This piece keeps eight coils off the iron at the front half of a 33 mm stator stack, while a second insulator comes 16.2 mm in from the other end. Measured from the axis, the 5 mm wide poles run from the shoe's back at 19.7 mm to their root at 25.6 mm, the slot floors lie at 25.2 mm, the shoes slope back at 20°, the slots' corners at the poles have radii of 0.3 mm and the slot mouths are 2.3 mm wide; beyond the stack's end a cap leaves 7.5 mm of height between a boss of 18.3 mm radius and an octagon 52.8 mm across flats. A needle winds 66 turns of 0.43 mm wire on each pole, up to 4 mm deep, the winding works at 48 V and up to 120 °C, and 10,000 insulators are needed a year.

Every tenth of a millimetre of liner is lost to copper, so the wall is 0.85 mm, the thinnest that our presses fill over the liners' 16.2 mm in PA6-GF30 V0. This nylon also stands the 120 °C.

One moulding joins eight slot liners with their coil supports, so a single push insulates the front half of every pole. The liners are 16.2 mm long and leave 0.6 mm to those from the other end, so the two never collide. They start 0.05 mm off the iron and taper by 0.5° inside and out, which keeps the wall even and lets the part leave the mould.

Above the stack, a saddle 0.8 mm thick with 0.7 mm corner radii carries the wire over each pole's end without a sharp bend. An outer wall and an inner flange, both 5.5 mm high, hold up to 4 mm of winding. Between poles the flange slopes down to 1.5 mm beside a 2.8 mm gap, and the liners are open at the slot mouth, so the needle can pass.

The part in CadQuery (millimetres):

```python
"""Front insulator. Eight slot liners below z = 0, the end of the stack; above it a saddle for each coil, between an outer wall and an inner flange."""

import math
import cadquery as cq

POLES = 8  # a slot lies toward +y
HALF_PITCH = 180 / POLES
BORE_D = 35.2  # honed
POLE_W = 5
SHOE_U = 19.7  # back of the pole shoe
SHOE_SLOPE = 20
YOKE_U = 25.6  # root of the pole
SLOT_FLOOR = 25.2  # leaves a yoke of 3, which carries the flux of both phases at 2 A
SLOT_R = 0.3
LINER_PLAY = 0.05  # from the slot's wall
LINER_T = 0.85
LINER_IN = LINER_PLAY + LINER_T
LINER_L = 16.2
LINER_MOUTH = 2.8
MOULD_DRAFT = 0.5
SADDLE_T, SADDLE_R = 0.8, 0.7
WALL_H = 5.5
WALL_OUT = 0.3  # the outer wall sits so far on the yoke, and the inner flange on the shoes
VALLEY_W, VALLEY_H = 8, 1.5  # the inner flanges fall away with the coil ends
POLE_ANGLES = [90 + HALF_PITCH + 2 * HALF_PITCH * k for k in range(POLES)]


def tan(degrees):
    return math.tan(math.radians(degrees))


def polar(radius, degrees):
    return radius * math.cos(math.radians(degrees)), radius * math.sin(math.radians(degrees))


def turned(point, degrees):
    x, y = point
    c, s = polar(1, degrees)
    return x * c - y * s, x * s + y * c


def outline_of(points):
    return cq.Wire.makePolygon([cq.Vector(x, y, 0) for x, y in points], close=True)


def slot_half(inset=0.0):
    """Half a winding slot in (u, v), inset from the iron: shoe on the slot's middle line, shoe at the pole, root of the pole, corner of the yoke."""
    side, shoe, yoke = POLE_W / 2 + inset, SHOE_U + inset, YOKE_U - inset
    knee = POLE_W / 2 + inset * tan(SHOE_SLOPE / 2)
    tip = (shoe + knee * tan(SHOE_SLOPE)) / (1 + tan(SHOE_SLOPE) * tan(HALF_PITCH))
    across = (SLOT_FLOOR - inset - polar(yoke, HALF_PITCH)[0]) / math.sin(math.radians(HALF_PITCH))
    return [(tip, tip * tan(HALF_PITCH)), (shoe - (side - knee) * tan(SHOE_SLOPE), side), (yoke, side), (yoke, across)]


def slot_corners(inset=0.0):
    """A whole slot, along +x."""
    half = [turned(point, -HALF_PITCH) for point in slot_half(inset)]
    return half + [(x, -y) for x, y in half[:0:-1]]


def slot_outline(inset=0.0):
    """The four corners at the poles are rounded where they lie against the iron."""
    outline = outline_of(slot_corners(inset))
    if inset < SLOT_R:
        corners = sorted(outline.Vertices(), key=lambda corner: corner.Y)
        shoes = [corner for corner in corners if corner.X < SHOE_U + 1 and abs(corner.Y) > 1]
        outline = outline.fillet2D(SLOT_R, [corners[0], corners[-1], *shoes])
    return outline


def yoke_ring(inset):
    """The outline along the floors of all slots."""
    u, v = slot_half(inset)[3]
    return outline_of([turned((u, side * v), pole) for pole in POLE_ANGLES for side in (-1, 1)])


def shoe_ring(inset):
    """The outline along the backs of all pole shoes."""
    knee = POLE_W / 2 + inset * tan(SHOE_SLOPE / 2)
    corners = [(SHOE_U + inset, -knee), (SHOE_U + inset, knee), slot_half(inset)[0]]
    return outline_of([turned(corner, pole) for pole in POLE_ANGLES for corner in corners])


def drafted(outline, inset, height, slope):
    """A prism from z = 0 whose outline is inset further, by slope times the mould's draft, at its far end."""
    far = inset + slope * abs(height) * tan(MOULD_DRAFT)
    end = outline(far).moved(cq.Location(cq.Vector(0, 0, height)))
    return cq.Workplane(obj=cq.Solid.makeLoft([outline(inset), end], True))


def liner_room():
    """It narrows toward the liner's end as the outside does, so that the wall is even."""
    return drafted(slot_outline, LINER_IN, -LINER_L, 1)


def slot_liner():
    return drafted(slot_outline, LINER_PLAY, -LINER_L, 1).cut(liner_room())


def needle_way():
    """Opens a liner and the inner flange at the slot's mouth, for the winding needle."""
    side = [(LINER_MOUTH / 2 + LINER_L * tan(MOULD_DRAFT), -LINER_L), (LINER_MOUTH / 2, 0), (LINER_MOUTH / 2, VALLEY_H), (VALLEY_W / 2, WALL_H)]
    return (
        cq.Workplane("YZ", origin=(BORE_D / 2, 0, 0))
        .polyline(side + [(-y, z) for y, z in side[::-1]])
        .close()
        .extrude((SLOT_FLOOR - BORE_D / 2) / 2)
    )


def saddle():
    """Covers the end of a pole, from the middle of the inner flange to a little way into the outer wall."""
    return (
        cq.Workplane("XY", origin=(SHOE_U + LINER_IN / 4, 0, 0))
        .box(YOKE_U - SHOE_U - LINER_IN, POLE_W + 2 * LINER_IN, SADDLE_T, centered=(False, True, False))
        .edges("|X and >Z")
        .fillet(SADDLE_R)
    )


insulator = (
    drafted(yoke_ring, -WALL_OUT, WALL_H, 1)
    .cut(drafted(yoke_ring, LINER_IN, WALL_H, -1))
    .union(drafted(shoe_ring, LINER_IN, WALL_H, -1))
    .cut(drafted(shoe_ring, -WALL_OUT, WALL_H, 1))
)

cover = saddle()
for pole in POLE_ANGLES:
    insulator = insulator.union(cover.rotate((0, 0, 0), (0, 0, 1), pole))

liner, way = slot_liner(), needle_way()
for k in range(POLES):
    slot = 2 * HALF_PITCH * k
    insulator = insulator.union(liner.rotate((0, 0, 0), (0, 0, 1), slot))
    insulator = insulator.cut(way.rotate((0, 0, 0), (0, 0, 1), slot))

result = insulator
```
